- Turns a drone's upright rotor shaft from a motor lying at right angles to it: 44,000 rpm in, about 7,700 out.
- Datum: rotor axis, heights from the arm's belly, mm.
- Pinion: 7 teeth, module 0.4, 20° pressure angle, shifted by 0.45 module; tip radius 1.92, root 1.02. Its axis is at z 7.8 and crosses the rotor axis; its teeth lie 7.0 to 9.4 from the rotor axis. A plain collar of radius 1.95 carries on inward to 6.1.
- Shaft: 1.46 mm, with a knurl 1.54 mm over its crests from z 5.8 to 11.2.
- Bushes: the lower one ends at z 2.55, the upper begins at 12.35. Rotor lift, up to 0.57 N, pulls the shaft upward.
- Torque: 4.5 mN m, 9 at peak.
- Room: radius 9.3.
- Dry running; 800,000 a year.

The speeds ask for 5.7 to 1, so 40 teeth against the pinion's 7. Acetal runs well dry, and moulding gives the tapering tooth form at no extra cost.

The teeth sit at radius 7.7 to 8.8, inside the pinion's width. Peak tooth force is 9/8.25 = 1.1 N. They face down, over the pinion: tooth force then pushes the gear up, as the lift does, and the hub always runs against the upper bush. That one face sets the mesh, about 0.7 mm deep. End float is 0.15 mm and tip clearance about 0.2 mm, so the teeth can't bottom if the gear drops.

The hub is 3.3 mm across and fills the space between the bushes, so it also locates the shaft endwise. Its 1.46 mm bore bites on the knurl by 0.08 mm. The web is 1.05 mm thick and clears the pinion's collar by 0.4 mm; five 4.7 mm holes lighten it.

The part in build123d (millimetres):

```python
"""Crown gear. The teeth face down, so that tooth force and lift both hold the hub against the upper bush, which sets the mesh: 0.72 deep, contact ratio 1.2."""

import math
from build123d import *

WALL, RIB, DRAFT = 1.05, 1.05, 1.0
POD_TOP = 14.9
KNURL_PRESS = 0.08
MOTOR_Z = 7.8
MODULE, PINION_TEETH, CROWN_TEETH, SHIFT, BACKLASH, TIP_CLEARANCE = 0.4, 7, 40, 0.45, 0.15, 0.18
PINION_TIP = 1.92
PINION_ROOT = 1.02
CROWN_IN, CROWN_OUT, CROWN_RIM, CROWN_HUB_D = 7.7, 8.8, 1.3, 3.3
BUSH_LENGTH = 1.5
SHAFT_D = 1.46
END_FLOAT = 0.12
LOWER_BUSH, UPPER_BUSH = WALL, POD_TOP - WALL - BUSH_LENGTH
GEAR_KNURL = (SHAFT_D + KNURL_PRESS, 5.8, 11.2)


def slope(height, angle=DRAFT):
    return abs(height) * math.tan(math.radians(angle))


def polar(radius, angle, about=(0, 0)):
    return about[0] + radius * math.cos(math.radians(angle)), about[1] + radius * math.sin(math.radians(angle))


def both(half):
    return [*half, *[(-p[0], *p[1:]) for p in reversed(half) if p[0]]]


def contour(outline, z=0, plane=Plane.XY):
    """The outline as a wire with its corners rounded."""
    corners, runs, edges = [Vector(*p[:2], z) for p in outline], [], []
    for k, here in enumerate(corners):
        r = outline[k][2] if len(outline[k]) > 2 else 0
        a, b = (corners[k - 1] - here).normalized(), (corners[(k + 1) % len(corners)] - here).normalized()
        half = math.radians(a.get_angle(b)) / 2
        runs.append([here + a * (r / math.tan(half)), here + (a + b).normalized() * (r / math.sin(half) - r), here + b * (r / math.tan(half))] if r else [here])
    for run, following in zip(runs, runs[1:] + runs[:1]):
        edges += [Edge.make_three_point_arc(*run)] if len(run) > 1 else []
        edges.append(Edge.make_line(run[-1], following[0]))
    return plane * Wire(edges)


def post(at, d, z0, z1, draft=0, plane=Plane.XY):
    """A round post of diameter d at z0; it narrows toward z1 by the draft angle, or widens if that is negative."""
    base = Plane(plane.from_local_coords((*at, z0)), x_dir=plane.x_dir, z_dir=plane.z_dir * math.copysign(1, z1 - z0))
    return Solid.make_cone(d / 2, d / 2 - slope(z1 - z0, draft), abs(z1 - z0), base) if draft else Solid.make_cylinder(d / 2, abs(z1 - z0), base)


def turned(profile, axis=Axis.Z):
    """A half section revolved: (radius, z) about Z, or (x, radius) about X."""
    return Solid.revolve(Face(contour(profile, plane=Plane.XZ if axis == Axis.Z else Plane.XY)), 360, axis)


def involute(angle):
    return math.tan(angle) - angle


PITCH_R, PRESSURE = MODULE * PINION_TEETH / 2, math.radians(20)
BASE_R = PITCH_R * math.cos(PRESSURE)
TOOTH_TIP, TOOTH_ROOT = MOTOR_Z + PINION_ROOT + TIP_CLEARANCE, MOTOR_Z + PINION_TIP + TIP_CLEARANCE


def half_tooth(radius):
    """Half the angle of a pinion tooth at this radius."""
    thick = MODULE * (math.pi / 2 + 2 * SHIFT * math.tan(PRESSURE))
    return thick / (2 * PITCH_R) + involute(PRESSURE) - involute(math.acos(min(BASE_R / radius, 1)))


def crown_tooth(radius):
    """The section of a crown tooth: the rack that meshes with the pinion at this radius."""
    rolling = radius * PINION_TEETH / CROWN_TEETH
    lean = math.tan(math.acos(BASE_R / rolling))
    half = math.pi * radius / CROWN_TEETH - rolling * half_tooth(rolling) - BACKLASH / 2
    at = lambda z: half + lean * (z - MOTOR_Z - rolling)
    return contour(both([(at(TOOTH_TIP), TOOTH_TIP), (at(TOOTH_ROOT + 0.05), TOOTH_ROOT + 0.05)]), radius, Plane.YZ)


hub, bore, high = CROWN_HUB_D / 2, (GEAR_KNURL[0] - KNURL_PRESS) / 2, UPPER_BUSH - 0.03
low, back = LOWER_BUSH + BUSH_LENGTH + END_FLOAT, TOOTH_ROOT + CROWN_RIM
with BuildPart() as gear:
    add(turned([(bore, low), (hub - 0.15, low), (hub, back - RIB), (CROWN_IN - 0.1, back - RIB), (CROWN_IN - 0.05, TOOTH_ROOT), (CROWN_OUT + 0.05, TOOTH_ROOT),
                (CROWN_OUT + 0.1, back), (hub, back), (hub - 0.05, high), (bore, high)]))
    with PolarLocations(0, CROWN_TEETH):
        add(Solid.make_loft([crown_tooth(CROWN_IN), crown_tooth(CROWN_OUT)], ruled=True))
    add([post(polar(4.9, 72 * k), 4.7, TOOTH_TIP, high) for k in range(5)], mode=Mode.SUBTRACT)

result = gear.part
```
